The squeegee of a scrubbing robot trails behind the machine on this arm, which lets it swing sideways and roll with the floor. The datum is the vertical swing axis at the arm's top face, 142 mm above the floor. A bearing hub with a 32 mm spigot, 6 long, is welded in on that axis; its 36 mm body hangs 26 below. A second such hub lies fore and aft, 48 below the datum, its rear face 66 behind the axis and its body pointing forward. Two stops with 10 mm spigots and 16 mm heads stand on top, 40 behind and 50 to each side. Roll must end at 3° when a screw head 13 across, 48 to the right of the roll axis, meets the arm. The squeegee drags with 100 N at the floor, in dirty water with detergent. We make 200 robots a year, with one arm each.

Two axes at right angles suggest one plate with one fold. Dirty water and detergent call for stainless 304, so I laser cut it from 6 mm sheet, fold it, and powder coat it after the hubs are welded in.

The arm is 130 mm wide. Its top reaches from 28 ahead of the swing axis to 66 behind, and its leg hangs 74 down. The inside bend radius is 12, so the bend starts 48 behind the axis, just where the stops' 16 mm heads end; they sit on flat metal.

Holes of 32.2 and 10.2 mm locate the hubs and stops for welding. The 10.2 mm holes end only 3 mm from the bend, and the fold would pull them oval, so the laser cuts them as 6 mm pilots and I drill them to size after folding. The roll limit needs no extra piece: an 18 mm hole round the 13 mm screw head leaves 2.5 mm, and 2.5 / 48 is 3°.

The drag gives 100 × 142 = 14 N m. Across the swing hub's hole 98 mm of width remains, so the stress is about 24 MPa. The thickness serves more for stiffness and low weld distortion.

The part in CadQuery (millimetres):

```python
"""Swing arm. About its pivot, its top on z = 0; its leg takes the hub in which the squeegee rolls."""

import cadquery as cq

SIDES = (-1, 1)  # left, right
LIFT_X = {"brush": 245, "roller": 1022, "deck": 1140, "squeegee": 1235}
ARM_T = 6
ARM_Z = 142
ARM_DROP_X = 1309
ARM_W = 130
PIVOT_SEAT = 8
ROLL_Z = 94
ROLL_STOP_Y = 48
ROLL_STOP_D = 18
PEG = (40, 50)

PEG_HOLES = [(PEG[0], s * PEG[1]) for s in SIDES]

leg, axis = ARM_DROP_X - PIVOT_SEAT - ARM_T - LIFT_X["squeegee"], ROLL_Z - ARM_Z
bend = 2 * ARM_T  # inside radius

arm = (
    cq.Workplane("XZ")
    .moveTo(-28, -ARM_T)
    .lineTo(leg - bend, -ARM_T)
    .tangentArcPoint((leg, -ARM_T - bend), relative=False)
    .lineTo(leg, axis - 26)
    .lineTo(leg + ARM_T, axis - 26)
    .lineTo(leg + ARM_T, -ARM_T - bend)
    .tangentArcPoint((leg - bend, 0), relative=False)
    .lineTo(-28, 0)
    .close()
    .extrude(ARM_W / 2, both=True)
)

pivot_and_pegs = (
    cq.Workplane("XY")
    .circle(32.2 / 2)
    .pushPoints(PEG_HOLES)
    .circle(10.2 / 2)
    .extrude(-ARM_T)
)
hub_and_stop = (
    cq.Workplane("YZ")
    .workplane(offset=leg)
    .moveTo(0, axis)
    .circle(32.2 / 2)
    .moveTo(ROLL_STOP_Y, axis)
    .circle(ROLL_STOP_D / 2)
    .extrude(ARM_T)
)

result = arm.cut(pivot_and_pegs).cut(hub_and_stop)
```
